Front half of a toy astronaut's body, 100,000 a year, handled by children from four.

Datum: the neck's axis, z 0 lying 1 mm under the soles, x forward. You meet the back half at x 0. There the back half is 18.8 mm wide at z 10.2, 14.2 at z 18.6 and 8.6 at the neck. Its legs are 7.4 wide at y ±4.8, its boots 9.8. It has blind holes, 2.15 across and 2.3 deep, at y ±4.8, z 4.5 and at y 0, z 22.

Both arms enter the chest from the sides as blocks from x −2.5 to 3.7 and z 15.7 to 19.6, almost meeting in the middle. The helmet's wall has an 8.65 mm opening for the neck, and runs from z 21.3 to 23.7 at the opening's edge.

The figure drops between two prongs 19.5 mm apart, with a shelf 9.4 mm ahead. Gripped parts must stand a 67 N pull.

Torso, neck, legs and boots are one PVC moulding, parted at the joint face. PVC is tough, has no brittle edges for a child and takes cement.

The belly would be more than 6 mm thick, so it is hollowed behind a 2 mm wall below the arms. Above that a channel 3.7 mm deep crosses the chest. It is the front part of the arms' socket, and the back half closes it.

Three pegs, 2 mm across and 2 long, enter the back half with 0.15 mm of play. Their ends are chamfered by 0.3 mm, so the halves find each other before the cement grips.

The boots are 19.4 mm wide together, close to the gap between the prongs. Their soles are bevelled by 1.3 mm at the outer edge, which guides the figure in. The neck reaches z 24.6, 0.9 mm past the helmet's wall, so cement can hold it there.

The part in FreeCAD (millimetres):

```python
"""Suit front."""

import math

import FreeCAD as App
import Part
from FreeCAD import Vector

LEAD_IN = 0.3  # chamfer on the ends of the pegs
NECK_D, NECK_TOP = 8.6, 24.6
TORSO = ((6.8, 5.5, 3), (7.8, 8.4, 5), (10.2, 9.4, 6.3), (13, 9.1, 6.6), (16, 7.3, 6.3), (18.6, 7.1, 5.8), (20.8, 5.6, 4.8))  # z, half width, half depth
LEG_Y, LEG_D, BOOT_D, BOOT_Z, BOOT_X = 4.8, 7.4, 9.8, 1.8, (-4.2, 7.8)
SOLE_Z, SOLE_BEVEL = 1, 1.3
SHOULDER = (-0.6, 10, 18.6)
TENON_X, TENON_Z, TENON_R = (-1.9, 4.3), (-2.9, 1), 0.6  # from the shoulder; each arm's tenon all but reaches the middle of the chest
SUIT_WALL = 2
SUIT_PEG_D = 2
SUIT_PEGS = ((LEG_Y, 4.5), (-LEG_Y, 4.5), (0, 22))


def torso_form(inset=0):
    rows = [(z, w - inset, d - inset) for z, w, d in (TORSO[2:-2] if inset else TORSO)]
    sections = []
    for z, wide, deep in rows:
        ellipse = Part.Ellipse(Vector(0, wide, z), Vector(-deep, 0, z), Vector(0, 0, z))
        sections.append(Part.Wire([ellipse.toShape()]))
    return Part.makeLoft(sections, True, False, False, 8)


def neck_form():
    points = ((0, 20), (NECK_D / 2, 20), (NECK_D / 2, NECK_TOP), (0, NECK_TOP + 0.1), (0, 20))
    section = Part.Face(Part.makePolygon([Vector(0, r, z) for r, z in points]))
    return section.revolve(Vector(0, 0, 0), Vector(0, 0, 1), 360)


def boot_form():
    """The front of a boot, a solid of revolution about its long axis, with a round toe."""
    def at(x, r):
        return Vector(x, LEG_Y, BOOT_Z - r)

    toe = BOOT_X[1]
    toe_r = 4.2
    lean = math.atan2(0.1, toe)
    x = toe - toe_r
    r = BOOT_D / 2 - x * math.tan(lean) - toe_r / math.cos(lean)
    middle = (math.pi / 2 - lean) / 2
    arc_start = at(x + toe_r * math.sin(lean), r + toe_r * math.cos(lean))
    arc_middle = at(x + toe_r * math.cos(middle), r + toe_r * math.sin(middle))
    arc_end = at(toe, r)
    outline = Part.Wire([
        Part.LineSegment(at(0, 0), at(0, BOOT_D / 2)).toShape(),
        Part.LineSegment(at(0, BOOT_D / 2), arc_start).toShape(),
        Part.Arc(arc_start, arc_middle, arc_end).toShape(),
        Part.LineSegment(arc_end, at(toe, 0)).toShape(),
        Part.LineSegment(at(toe, 0), at(0, 0)).toShape(),
    ])
    boot = Part.Face(outline).revolve(at(0, 0), Vector(1, 0, 0), 360)
    return Part.Solid(boot.Shells[0])


def leg_space():
    """The space of one leg, from the middle of the body outwards, above the bevelled sole, which rises to the toes."""
    edge = LEG_Y + BOOT_D / 2 - SOLE_BEVEL
    low = SOLE_Z - 0.12
    height = 10
    section = Part.Face(Part.makePolygon([
        Vector(-10, 0, low),
        Vector(-10, edge, low),
        Vector(-10, edge + height, low + height),
        Vector(-10, 0, low + height),
        Vector(-10, 0, low),
    ]))
    return section.extrude(Vector(20, 0, 0.24))


def leg_form():
    """The front of a leg with its boot."""
    leg = Part.makeCylinder(LEG_D / 2, 10.4, Vector(0, 0, 0), Vector(0, 0, 1), 180)
    leg.Placement = App.Placement(Vector(0, LEG_Y, -1), App.Rotation(Vector(0, 0, 1), -90))
    return leg.fuse(boot_form()).common(leg_space())


def arm_sockets():
    """One mortise across the chest, half in each half of the suit."""
    grow = 0.02
    socket = Part.makeBox(
        TENON_X[1] - TENON_X[0] + 2 * grow,
        2 * SHOULDER[1],
        TENON_Z[1] - TENON_Z[0] + 2 * grow,
        Vector(SHOULDER[0] + TENON_X[0] - grow, -SHOULDER[1], SHOULDER[2] + TENON_Z[0] - grow),
    )
    return socket.makeFillet(TENON_R + grow, [e for e in socket.Edges if e.BoundBox.YLength > SHOULDER[1]])


def suit_form():
    """Front of the hollow torso, neck, legs and boots as one solid."""
    front = Part.makeBox(20, 40, 40, Vector(0, -20, 0))
    suit = torso_form().fuse(neck_form()).common(front)
    leg = leg_form()
    legs = leg.fuse(leg.mirror(Vector(0, 0, 0), Vector(0, 1, 0))).removeSplitter()
    suit = suit.fuse(legs).removeSplitter()
    suit = suit.cut(arm_sockets())
    hollow_top = SHOULDER[2] + TENON_Z[0] - SUIT_WALL
    hollow = torso_form(SUIT_WALL).common(Part.makeBox(20, 20, hollow_top, Vector(-10, -10, 0)))
    return suit.cut(hollow)


def make_suit_front():
    pegs = []
    for y, z in SUIT_PEGS:
        peg = Part.makeCylinder(SUIT_PEG_D / 2, 2, Vector(0, y, z), Vector(-1, 0, 0))
        pegs.append(peg.makeChamfer(LEAD_IN, [e for e in peg.Edges if e.BoundBox.XMax < -1]))
    return suit_form().multiFuse(pegs).removeSplitter()


result = make_suit_front()
Part.show(result)
```
